- Front frame of a robot's touchscreen head; also carries two buttons in its top wall.
- Datum: the middle of the front plane.
- Screen: cover glass 273 x 179 x 2 mm, taped in; behind it a panel of 235 x 143 x 6 mm.
- Microphones behind 2 mm holes in the glass at x ±17 and ±51, 80 mm up.
- Buttons: 16 mm panel types, up to 24 mm deep, at x 75 (emergency stop) and 104. The stop button gets struck.
- A back housing of 282 x 188 mm closes the head 33 mm behind the front. Its 3.5 mm tapping screws come from behind at x ±127, y ±58. There it meets this frame 17 mm behind the front, and the screw heads bear 2.5 mm further back. Three of its ribs prop the top wall beside the buttons.
- Spills and daily wiping.
- 1,000 a year.

Someone will hit the stop button hard, so this frame is moulded in PC-ABS, which is tougher than plain ABS. The walls are 2.5 mm, and the back housing's ribs help the top one.

The glass lies in a recess 2.3 mm deep, inside a raised rim about 3 mm wide that guards its edge. Behind it a ledge gives the tape a surface all round. The window in the ledge is 237 x 145 mm, 1 mm larger than the panel on each side. Four 2.5 mm holes above it let sound through to the microphones.

The two button holes, 16.2 mm wide, sit 19 mm behind the front, so the switches pass behind the panel. They lie across the mould's opening direction and need slides. Four bosses with 2.8 mm pilot holes take the screws from behind, so none show in front. The sides are drafted 1.5 degrees.

A rear edge that only butted against the back housing would let water on the top wall run through that joint to the switches and the panel. So the edge ends 32 mm behind the front, 1 mm short of the housing, and takes a soft closed-cell foam strip all round, 2 mm wide and 2 mm thick, whose ends meet at the bottom. The screws squeeze it to 1 mm, where the bosses meet the housing. Should the edges bow 0.5 mm apart between the screws, the foam is still squeezed by a quarter.

Water on the glass can also enter by the four microphone holes. The tape must close round each of them, and a self-adhesive acoustic membrane must cover them behind the ledge, before the microphones go on; the ledge has room for both.

CAD program (CadQuery, mm):

```python
"""Head bezel."""

import math
import cadquery as cq

SIDES = (-1, 1)
QUARTERS = [(sx, sy) for sy in SIDES for sx in SIDES]
DRAFT = 1.5
BOSS_DRAFT = 0.75
PILOT, BOSS_D = 2.8, 7  # bosses for 3.5 tapping screws
HEAD_W = 282
HEAD_H = 188
HEAD_R = 22
BEZEL_D = 33  # to the back housing's edge
SEAL_GAP = 1  # the frame ends this far short of it; a 2 mm foam strip is squeezed between them
HEAD_WALL = 2.5
RIM_W, GLASS_T = 4, 2
LCD = (235, 143, 6)
MIC_X, MIC_Y = (-51, -17, 17, 51), 80
BUTTON_HOLE, BUTTON_DEPTH, STOP_X, POWER_X = 16.2, 19, 75, 104  # 16 mm panel switches, IEC 60947-5-1
HEAD_SCREWS = [(sx * 127, sy * 58) for sx, sy in QUARTERS]
HEAD_JOINT_Z = -17


def rounded(size, inset=0):
    """A rectangle (width, height, corner radius), made smaller all round by inset."""
    return cq.Sketch().rect(size[0] - 2 * inset, size[1] - 2 * inset).vertices().fillet(size[2] - inset)


def slope(height, angle=DRAFT):
    return height * math.tan(math.radians(angle))


def bosses(z, spots, d, height, hole):
    """Tapered bosses with their tips at z and their roots height above it."""
    tips = cq.Workplane("XY", origin=(0, 0, z)).pushPoints(spots)
    pilots = tips.circle(hole / 2).extrude(height, taper=0.55)
    tips = cq.Workplane("XY", origin=(0, 0, z)).pushPoints(spots)
    return tips.circle(d / 2).extrude(height, taper=-BOSS_DRAFT).cut(pilots)


HEAD_SIZE = (HEAD_W, HEAD_H, HEAD_R)
GLASS_INSET = slope(BEZEL_D) + RIM_W - 0.5


def bezel_body(depth=0):
    front = -(GLASS_T + 0.3 + depth) if depth else 0
    back = -BEZEL_D + (-4 if depth else SEAL_GAP)
    outlines = [
        rounded(HEAD_SIZE, depth + slope(z + BEZEL_D)).moved(cq.Location(cq.Vector(0, 0, z)))
        for z in (back, front)
    ]
    body = cq.Workplane("XY").placeSketch(*outlines).loft(ruled=True)
    if not depth:
        body = body.faces(">Z").edges().fillet(2)
    return body


glass = (
    cq.Workplane("XY", origin=(0, 0, -GLASS_T - 0.3))
    .placeSketch(rounded(HEAD_SIZE, GLASS_INSET - 0.4))
    .extrude(5)
)
window = cq.Workplane("XY").placeSketch(rounded((LCD[0] + 2, LCD[1] + 2, 2))).extrude(-8)
mics = cq.Workplane("XY").pushPoints([(x, MIC_Y) for x in MIC_X]).circle(1.25).extrude(-8)
buttons = (
    cq.Workplane("XZ", origin=(0, HEAD_H / 2, 0))
    .pushPoints([(x, -BUTTON_DEPTH) for x in (STOP_X, POWER_X)])
    .circle(BUTTON_HOLE / 2)
    .extrude(2 * HEAD_WALL)
)

bezel = (
    bezel_body()
    .cut(bezel_body(HEAD_WALL))
    .union(bosses(HEAD_JOINT_Z, HEAD_SCREWS, BOSS_D, -HEAD_JOINT_Z - GLASS_T - 1, PILOT))
    .cut(glass)
    .cut(window)
    .cut(mics)
    .cut(buttons)
)

result = bezel
```
